A folding rotor arm is a square aluminium tube, 45 mm outside, 2 mm wall, 16 mm corner radius, and up to 0.3 mm off size. Its inboard end needs a reinforced root that turns between two plates 52 mm apart.

Datum is the pivot axis. A second vertical pin locks the arm 80 mm inboard. Both pins run in 18 mm sleeves that pass through tube and root, with a 1 mm bush flange above and below. A 6 mm sprung pin, 22 mm from the pivot and 50 degrees off the arm's outward axis toward the side where the leads leave, must hold the arm folded.

A ribbon of power leads, 24 mm high, leaves the tail on one side and peels out sideways as the arm folds 120 degrees. On that side a stop stands 25.5 mm from the arm's axis. The tail must sweep inside a 103 mm radius. Bending at the pivot is 270 N m. 400 a year, outdoors.

The tube alone would lose too much metal to two 18 mm holes, so a 6061 sleeve is bonded round it. It is sawn from an extrusion and milled.

The outside is 50 mm wide, which leaves 0.5 mm to the stop, and 49.5 mm high, which leaves 0.5 mm between the plates after two bush flanges. The bore is milled 0.2 mm a side over the tube, so an off-size tube still goes in with room for adhesive.

The sleeve runs from 98 mm inboard to 60 mm outboard of the pivot, and its tail corners sweep 101 mm. A slot 34 mm high opens one side from the tail to 24 mm short of the pivot, for the leads. A 6.2 mm hole through top and bottom takes the sprung pin.

At the outboard end a 30 degree taper thins the wall to 0.8 mm, so the tube doesn't meet a thick, stiff edge where it starts to carry the bending alone.

CAD program (FreeCAD, mm):

```python
"""Root sleeve."""

import math
import FreeCAD as App
import Part
from FreeCAD import Vector


def polar(r, angle):
    return (r * math.cos(math.radians(angle)), r * math.sin(math.radians(angle)))


YOKE_GAP = 52
TUBE_W = 45
TUBE_H = 45
TUBE_R = 16
BUSH_T = 1
ARM_BOND = 0.2  # gap a side: the sleeve's bore is milled, and the extruded tube strays 0.3 across, which leaves 0.1 to 0.7 of play for the glue
ROOT_W, ROOT_H, ROOT_R = 50, YOKE_GAP - 2 * BUSH_T - 0.5, 5
TAIL, ROOT_END, ROOT_TAPER, LOCK_AT = -98, 60, 30, -80
SLEEVE_D = 18
CABLE_SLOT = (-24, 34, 10, 6)  # end, height, floor from the middle, corner radius: the leads peel out of the tail as it folds
CATCH_R, CATCH_ANGLE, CATCH_HOLE = 22, 50, 6.2  # the sprung pin in the lower plate rises into this hole of the root when the arm is folded


def holes(places, d, depth):
    """Plain holes that go in along -z of each place."""
    return [Part.makeCylinder(d / 2, depth, place, Vector(0, 0, -1)) for place in places]


def on_top(points, z):
    return [Vector(x, y, z) for x, y in points]


def rounded_rectangle(x, w, h, r):
    """Wire across the x axis, w along y and h along z."""
    y, z = w / 2 - r, h / 2 - r
    arcs = []
    for i, (cy, cz) in enumerate([(y, z), (-y, z), (-y, -z), (y, -z)]):
        points = []
        for angle in (90 * i, 90 * i + 45, 90 * i + 90):
            dy, dz = polar(r, angle)
            points.append(Vector(x, cy + dy, cz + dz))
        arcs.append(points)
    edges = []
    for i, points in enumerate(arcs):
        edges.append(Part.Arc(*points).toShape())
        edges.append(Part.LineSegment(points[2], arcs[(i + 1) % 4][0]).toShape())
    return Part.Wire(edges)


def tube_outline(x, grow=0):
    return rounded_rectangle(x, TUBE_W + 2 * grow, TUBE_H + 2 * grow, TUBE_R + grow)


PINS = [(0, 0), (LOCK_AT, 0)]


def cable_slot():
    end, height, floor, corner = CABLE_SLOT
    slot = Part.makeBox(-TAIL, ROOT_W, height, Vector(end + TAIL, floor, -height / 2))
    return slot.makeFillet(corner, [e for e in slot.Edges if e.BoundBox.YLength > ROOT_W / 2])


ROOT_LIP, ROOT_RUN = ARM_BOND + 0.8, 13  # how far the tapered end stands off the tube; length of the taper

bore = Part.Face(tube_outline(TAIL, ARM_BOND)).extrude(Vector(ROOT_END - TAIL, 0, 0))
run_out = Part.makeLoft([
    tube_outline(ROOT_END - ROOT_RUN, ROOT_LIP + ROOT_RUN * math.tan(math.radians(ROOT_TAPER))),
    tube_outline(ROOT_END, ROOT_LIP),
], True, True)

profile = Part.Face(rounded_rectangle(TAIL, ROOT_W, ROOT_H, ROOT_R))
sleeve = profile.extrude(Vector(ROOT_END - ROOT_RUN - TAIL, 0, 0))
sleeve = sleeve.fuse(run_out)
sleeve = sleeve.common(profile.extrude(Vector(ROOT_END - TAIL, 0, 0))).removeSplitter()
sleeve = sleeve.cut(bore)
for hole in holes(on_top(PINS, ROOT_H), SLEEVE_D, 2 * ROOT_H):
    sleeve = sleeve.cut(hole)
for hole in holes(on_top([polar(CATCH_R, CATCH_ANGLE)], ROOT_H), CATCH_HOLE, 2 * ROOT_H):
    sleeve = sleeve.cut(hole)
sleeve = sleeve.cut(cable_slot())

result = sleeve.removeSplitter()
Part.show(result)
```
